A check valve in a keg coupler's gas inlet lets carbon dioxide through to the keg and keeps beer out of the gas hose. It must also seal the joint in which it sits.

Measured from the seat, in the direction of flow:
- Recess for the valve's rim: 16 mm across, 1.6 mm deep. A flat metal face with a 6 mm hole closes it, metal to metal.
- Pocket beyond the seat: 10.5 mm across and 16.4 mm deep, leading to a 6 mm port.
- Gas at 3 bar; opens under flow, shuts at rest and under back pressure.
- Joint proof-tested at 7 bar.
- Touches beer, carbon dioxide and mild alkaline cleaner.
- Replaceable without special tools; 20,000 a year.

One soft piece can be both valve and joint seal, so I make a duckbill in silicone, flexible enough to open with little pressure.

The 14.5 × 2 mm flange lies in the 1.6 mm recess. The closing face squeezes it by a fifth, and the 16 mm recess leaves room for the rubber to spread.

A 10 mm barrel with 0.8 mm walls flattens into two lips. Gas from the flange side parts them; back pressure acts on their outside and presses them together. The bill is 15 mm long, so it stays clear of the pocket's floor.

It is compression moulded with the lips shut, leaving a 1 mm land at the tip. A knife then cuts an 8 mm slit through the land. It takes no rubber away, so the lips touch at rest, and 1 mm at each end stays joined. Sealing under full back pressure is still to be tested.

The model, in OpenSCAD:

```openscad
// Duckbill. Gas check valve: its lips touch at rest, the gas parts them, and back pressure seals them. The closing face squeezes its flange by a fifth. Z = 0 is the seat, and the gas flows toward -Z.

$fn = 96;

BILL_FLANGE_D = 14.5;
BILL_FLANGE_T = 2;
BILL_D = 10;
BILL_L = 15;
BILL_T = 0.8;
// the lips are moulded shut and slit with a knife
LIP_LAND = 1;
CORE_EDGE = 0.4;
SLIT_L = 8;
SLIT = 0.002;
EPS = 0.01;

// A round barrel that flattens into the lips.
module bill(inset, length, top = BILL_FLANGE_T) {
    radius = BILL_D / 2 - inset;
    lips = CORE_EDGE / 2 + BILL_T - inset;
    land = LIP_LAND - BILL_L;

    intersection() {
        rotate([90, 0, 0])
            linear_extrude(2 * BILL_D, center = true) {
                // beak
                polygon([
                    [-lips, land],
                    [lips, land],
                    [radius + 1, 0],
                    [radius + 1, top],
                    [-radius - 1, top],
                    [-radius - 1, 0]
                ]);
                // blade
                translate([-lips, -length])
                    square([2 * lips, length]);
            }
        // barrel
        cylinder(h = 3 * BILL_L, r = radius, center = true);
    }
}

module duckbill_moulding() {
    difference() {
        union() {
            cylinder(h = BILL_FLANGE_T, d = BILL_FLANGE_D);
            bill(0, BILL_L);
        }
        bill(BILL_T, BILL_L - LIP_LAND, BILL_FLANGE_T + EPS);
    }
}

module slit() {
    translate([0, 0, -BILL_L])
        cube([SLIT, SLIT_L, 3 * LIP_LAND], center = true);
}

difference() {
    duckbill_moulding();
    slit();
}
```
